On a small camera drone, the flight camera hangs between two upright plates. This piece sits in each plate, holds the camera at the angle set by hand and keeps motor vibration out of the picture. Datum: tilt axis, at the plate's inner face, mm.

- Plates: 2.5 thick, 22 apart inside.
- Window: oval 17.8 x 11.8 with round ends, centred 3 behind the axis, with a 0.8 nub in the middle of each side and end. The piece is pushed in from inside by hand and must not turn or fall through.
- Cameras: 19 to 20 wide, up to 10 g, two M2 screws a side, 3 either side of the axis. Some have a single screw, 5 to 8 behind it.
- Tilt: 60 degrees, with definite ends.
- Screws should stay in place while the camera is off.
- Needed: 4,000 a year.

Damping, grip and a 1 mm spread of camera widths all call for something soft. Silicone, pressed in a two-plate mould, gives this shape in one piece, with the mould parting at the shoulder between plug and flange.

The plug is 0.4 mm larger than its window and has grooves for the four nubs, so it holds itself and cannot turn. A 0.3 mm lead-in helps it enter. The flange, 15.6 mm wide, stops it from going through. At 1 mm thick on each side it leaves exactly 20 mm for the widest camera.

A 19 mm camera would be loose, so two ribs 0.7 mm high narrow the gap to 18.6 mm. They stand over the window, where the plug can bow outward for a wider camera.

Two curved slots on a 6 mm circle guide the screws, and their ends stop the tilt after 60 degrees. A straight slot behind them serves single-screw cameras. All are 1.7 mm wide, so they grip the 2 mm shanks.

CAD program (CadQuery, mm):

```python
"""Camera insert. Silicone plug about the tilt axis; its flange lies below z = 0."""

from math import cos, degrees, radians, sin
import cadquery as cq

CAGE_T = 2.5
FINE_R = 0.6  # inside corners for a 1 mm cutter
LEAD_IN = 0.3  # on the plug's outer end
THREAD_D = 2
CROSS_L = 22
CAMERA_W = (19, 20)
FLANGE_T = (CROSS_L - CAMERA_W[1]) / 2
FLANGE_R = 0.5
RIB_NIP = 0.2  # two ribs on each flange press on the narrowest camera; the widest bows the plug outward
RIB_H = (CAMERA_W[1] - CAMERA_W[0]) / 2 + RIB_NIP
RIB_W = 1.2
RIB_R = 0.5
RIB_L = 8
RIB_PITCH = 9.6
INSERT_CENTRES = 6
INSERT_W = 11.8
FLANGE_W = 15.6
INSERT_GRIP = 0.4  # over its window
NUB_R = 1
NUB_H = 0.8
CAMERA_PCD = 6
SCREW_GRIP = 0.3  # the slots are this much narrower than the screws, which they keep captive
CAMERA_SLOT_W = THREAD_D - SCREW_GRIP
TILT_RANGE = 60
SINGLE_SLOT = (5, 8)  # behind the pivot, for cameras with one screw a side


def pair(x, y):
    return [(-x, y), (x, y)]


def polar(radius, angle):
    return radius * cos(radians(angle)), radius * sin(radians(angle))


def sharp(edge):
    """Whether an upright edge is a corner, not where an oval's side runs into its round end."""
    return abs(abs(edge.Center().x + INSERT_CENTRES / 2) - INSERT_CENTRES / 2) > 0.01


def insert_seat(grip=0):
    """The oval with four nubs that keys an insert, about the tilt axis."""
    length = INSERT_CENTRES + INSERT_W
    across, along = INSERT_W / 2 + NUB_R - NUB_H, length / 2 + NUB_R - NUB_H
    return (
        cq.Workplane("XY")
        .center(-INSERT_CENTRES / 2, 0)
        .slot2D(length + grip, INSERT_W + grip)
        .extrude(CAGE_T)
        .pushPoints([(0, across), (0, -across), *pair(along, 0)])
        .circle(NUB_R - grip / 2)
        .cutBlind(CAGE_T)
        .edges("|Z")
        .filter(sharp)
        .fillet(FINE_R + grip / 2)
    )


plug = insert_seat(INSERT_GRIP).faces(">Z").edges().chamfer(LEAD_IN)

flange = (
    cq.Workplane("XY")
    .center(-INSERT_CENTRES / 2, 0)
    .slot2D(INSERT_CENTRES + FLANGE_W, FLANGE_W)
    .extrude(-FLANGE_T)
    .rarray(1, FLANGE_W, 1, 2)
    .circle(NUB_R)
    .cutBlind(-FLANGE_T)
    .edges("|Z")
    .filter(sharp)
    .fillet(FINE_R)
    .faces("<Z")
    .edges()
    .fillet(FLANGE_R)
)

ribs = (
    cq.Workplane("XY", origin=(-INSERT_CENTRES / 2, 0, -FLANGE_T))
    .rarray(1, RIB_PITCH, 1, 2)
    .slot2D(RIB_L, RIB_W)
    .extrude(-RIB_H)
)

body = plug.union(flange).union(ribs).faces("<Z").edges().fillet(RIB_R)

span = TILT_RANGE + degrees(SCREW_GRIP / (CAMERA_PCD / 2))  # the shanks meet the slots' ends at both ends of the range
start, end = 90 - span / 2, 90 + span / 2
inner, outer = (CAMERA_PCD - CAMERA_SLOT_W) / 2, (CAMERA_PCD + CAMERA_SLOT_W) / 2
arc_slot = (
    cq.Workplane("XY")
    .moveTo(*polar(outer, start))
    .threePointArc((0, outer), polar(outer, end))
    .tangentArcPoint(polar(inner, end), relative=False)
    .threePointArc((0, inner), polar(inner, start))
    .tangentArcPoint(polar(outer, start), relative=False)
    .close()
    .extrude(CAGE_T, both=True)
)
single_slot = (
    cq.Workplane("XY")
    .center(-sum(SINGLE_SLOT) / 2, 0)
    .slot2D(SINGLE_SLOT[1] - SINGLE_SLOT[0] + CAMERA_SLOT_W, CAMERA_SLOT_W)
    .extrude(CAGE_T, both=True)
)

result = body.cut(arc_slot).cut(arc_slot.mirror("XZ")).cut(single_slot)
```
